Our robot carries a recoilless disruptor on the side of its forearm. This plate joins the barrel's clamp to the forearm, and should come off with one bolt.

Take the M16 thread in the forearm's flat side as origin, with x toward the claw.

- An 8 mm pin at x = 38 stands 10 mm proud of the forearm.
- The clamp's foot, 28 mm along x and 44 across, is centred at x = 64. It has four M5 threads, 16 mm apart along x and 30 across. The barrel's axis runs 64 mm above the foot.
- Behind, an elbow plate comes within 32 mm of the origin. Ahead, a box begins at x = 100. A cable plug lies beyond y = 49.

The disruptor weighs up to 4 kg and sees jolts of 2 g, or 78 N. The plate is handled with gloves, in rain and mud. 40 a year.

One bolt can clamp the plate but not fix its angle, so the pin does that. A jolt of 78 N at 64 mm puts only 78 × 64 / 38 = 131 N on it, even if the bolt's friction is ignored. The bolt has 0.5 mm of play all round in its hole and the pin 0.05 mm, so the plate can still go on 0.55 / 38, or 0.8°, askew either way. That is 14 mm at 1 m, so check the barrel's aim each time the plate has been off.

The plate is 12 mm thick. That covers the pin's 10 mm, and lets the clamp's M5 heads sink 5.5 mm into the underside, so the plate lies flat on the forearm.

Round the bolt it is a disc of 56 mm, which stays 4 mm clear of the elbow plate. From there it runs 56 mm wide to x = 84, past the clamp's foot and 16 mm short of the box. A boss of 42 by 8 mm surrounds the 17 mm bolt hole.

I mill it from 6061-T6, from both faces: boss and outline from above, counterbores from below. Tumbling takes off the sharp edges, and anodising keeps out the weather.

CAD program (CadQuery, mm):

```python
"""Tool plate. The M16 thread's axis is at x = 212, y = 24 here, and z = 0 lies on the forearm's flat side."""

import cadquery as cq

CLEAR = {3: 3.4, 4: 4.5, 5: 5.5, 6: 6.6, 8: 9, 16: 17}
TOOL_PIVOT = (212, 24)
TOOL_PLATE_T = 12
TOOL_BOLTS = (16, 30)
TOOL_PIN = (250, 24)
TOOL_PIN_D = 8
TOOL_CLAMP_AT = (276, 24)

x, y = TOOL_PIVOT
plate = (
    cq.Workplane("XY")
    .moveTo(x, y - 28)
    .lineTo(x + 84, y - 28)
    .lineTo(x + 84, y + 28)
    .lineTo(x, y + 28)
    .threePointArc((x - 28, y), (x, y - 28))
    .close()
    .extrude(TOOL_PLATE_T)
    .edges("|Z and >X")
    .fillet(5)
)
plate = (
    plate.faces(">Z")
    .workplane(origin=(x, y, TOOL_PLATE_T))
    .circle(42 / 2)
    .extrude(8)
    .faces(">Z")
    .workplane(origin=(x, y, TOOL_PLATE_T + 8))
    .hole(CLEAR[16])
)
plate = plate.faces("<Z").workplane(origin=(*TOOL_PIN, 0)).hole(TOOL_PIN_D + 0.1)
plate = (
    plate.faces("<Z")
    .workplane(origin=(*TOOL_CLAMP_AT, 0))
    .rarray(*TOOL_BOLTS, 2, 2)
    .cboreHole(CLEAR[5], 10, 5.5)
)

result = plate
```
